- Holds a tracked machine's battery, fuses and operating switches on top of a reducer.
- Datum: the middle of the reducer's top. Four screw points, M6, are 70 mm apart across and 80 mm fore and aft, with 5 mm insulating spacers under the tray.
- A breather plug, 15 mm across, stands 32 mm behind the datum and reaches 2 mm higher than the spacers.
- Battery: 2.2 kg, base 151 x 84 mm, centred 7 mm ahead. Its M5 threads are 136 x 66 mm apart and open downward, in feet that hold it 4 mm off the tray. Two of the M6 screws lie under it; their button heads are 3.3 mm high.
- Fuse holder, 44 x 28 mm: two M5 screws 58 mm apart.
- A stop button (22 mm hole, 43 mm deep below its panel's top) and a key switch (19 mm hole, 36 mm deep) face up, behind the battery.
- Someone may hit the button with 200 N.
- The tracks end 99 mm behind the datum; stay inside that.
- 100 a year.

One bent sheet can be shelf and switch panel at once. I use 3 mm aluminium 5052-H32, which is light and bends well at a 3 mm radius.

The floor is 164 x 104 mm, with 14 mm lips turned up 3.5 mm from the battery's ends. A 20 mm hole clears the breather. Behind the battery a 148 mm wide tongue carries the fuse holder on its right half.

On the left half the sheet turns up and forward again into a console, 74 mm wide and 50 mm high. That leaves 4 mm under the stop button's contacts. It ends 85 mm behind the datum, within the tracks.

A 200 N blow acts 23.5 mm from the console's back: 4.7 N m on 74 x 3 mm, or 42 MPa. A notch in the console's front edge lets a key down to the mounting screw beneath it.

The part in build123d (millimetres):

```python
"""Battery tray. z = 0 is its underside, on the spacers, 5 mm above the datum; +y points to the rear."""

from build123d import *

CLEAR = {3: 3.4, 5: 5.5, 6: 6.6, 8: 9, 10: 11, 12: 13, 16: 17.5}
FEET = (70, 80)
BREATHER_Y = 32
BATTERY_Y = -7
BATTERY_SCREWS = (136, 66)
TRAY_T, TRAY_BEND, TRAY_CORNER = 3, 3, 5
BATTERY_TRAY_W, BATTERY_TRAY_L, BATTERY_TRAY_LIP = 164, 104, 14
BREATHER_HOLE = 20
FUSE_TONGUE = (148, 78)  # width, and its end from the tray's middle
FUSE_AT = (37, 62)
FUSE_SCREWS = 58
FUSE_HOLES = [(FUSE_AT[0] + side * FUSE_SCREWS / 2, FUSE_AT[1]) for side in (-1, 1)]
CONSOLE_W, CONSOLE_H, CONSOLE_Y = 74, 50, (39, 85)  # the tongue is bent up and forward behind the pack
CONSOLE_NOTCH = 12  # lets a driver reach the tray's screw
SWITCH_Y, STOP_X, STOP_HOLE = 60, -54, 22.3  # stop button and key switch face up from it, well inside the tracks' ends
KEY_SWITCH_X = -14
KEY_SWITCH_HOLE = 19.3
SMALL_SCREW, TRAY_SCREW = 5, 6
CLINCH_HOLE = 6.4
UP = (Align.CENTER, Align.CENTER, Align.MIN)


def grid(across, along, x=0, y=0):
    return [(x + i * across / 2, y + j * along / 2) for i in (-1, 1) for j in (-1, 1)]


def channel(plane, width, depth, thickness, bend):
    """A bent U in that plane: its back lies on the x axis, its legs run down."""
    with BuildSketch(plane) as section:
        RectangleRounded(width, 2 * depth + 4 * thickness, bend + thickness, align=(Align.CENTER, Align.MAX))
        with Locations((0, -thickness)):
            RectangleRounded(width - 2 * thickness, 2 * depth, bend, align=(Align.CENTER, Align.MAX), mode=Mode.SUBTRACT)
        Rectangle(width, depth, align=(Align.CENTER, Align.MAX), mode=Mode.INTERSECT)
    return section.sketch


BATTERY_TRAY_HOLES = [
    *[(x, y, CLEAR[TRAY_SCREW]) for x, y in grid(*FEET)],
    *[(x, y, CLEAR[SMALL_SCREW]) for x, y in grid(*BATTERY_SCREWS, 0, BATTERY_Y)],
    *[(x, y, CLINCH_HOLE) for x, y in FUSE_HOLES],
    (0, BREATHER_Y, BREATHER_HOLE),
]
CONSOLE_HOLES = [(STOP_X, SWITCH_Y, STOP_HOLE), (KEY_SWITCH_X, SWITCH_Y, KEY_SWITCH_HOLE), (-FEET[0] / 2, FEET[1] / 2, CONSOLE_NOTCH)]

section = channel(Plane((0, 0, 0), (1, 0, 0), (0, 1, 0)), BATTERY_TRAY_W, BATTERY_TRAY_LIP, TRAY_T, TRAY_BEND)
console = channel(Plane((-FUSE_TONGUE[0] / 2, CONSOLE_Y[1], CONSOLE_H / 2), (0, 0, -1), (1, 0, 0)), CONSOLE_H, CONSOLE_Y[1] - CONSOLE_Y[0], TRAY_T, TRAY_BEND)
with BuildPart() as tray:
    extrude(section, BATTERY_TRAY_L / 2, both=True)
    with BuildSketch():
        RectangleRounded(*FUSE_TONGUE, TRAY_CORNER, align=(Align.CENTER, Align.MIN))
    extrude(amount=TRAY_T)
    extrude(console, CONSOLE_W, dir=(1, 0, 0))
    for z, holes in ((0, BATTERY_TRAY_HOLES), (CONSOLE_H - TRAY_T, CONSOLE_HOLES)):
        for x, y, d in holes:
            with Locations((x, y, z)):
                Cylinder(d / 2, TRAY_T, align=UP, mode=Mode.SUBTRACT)

result = tray.part
```
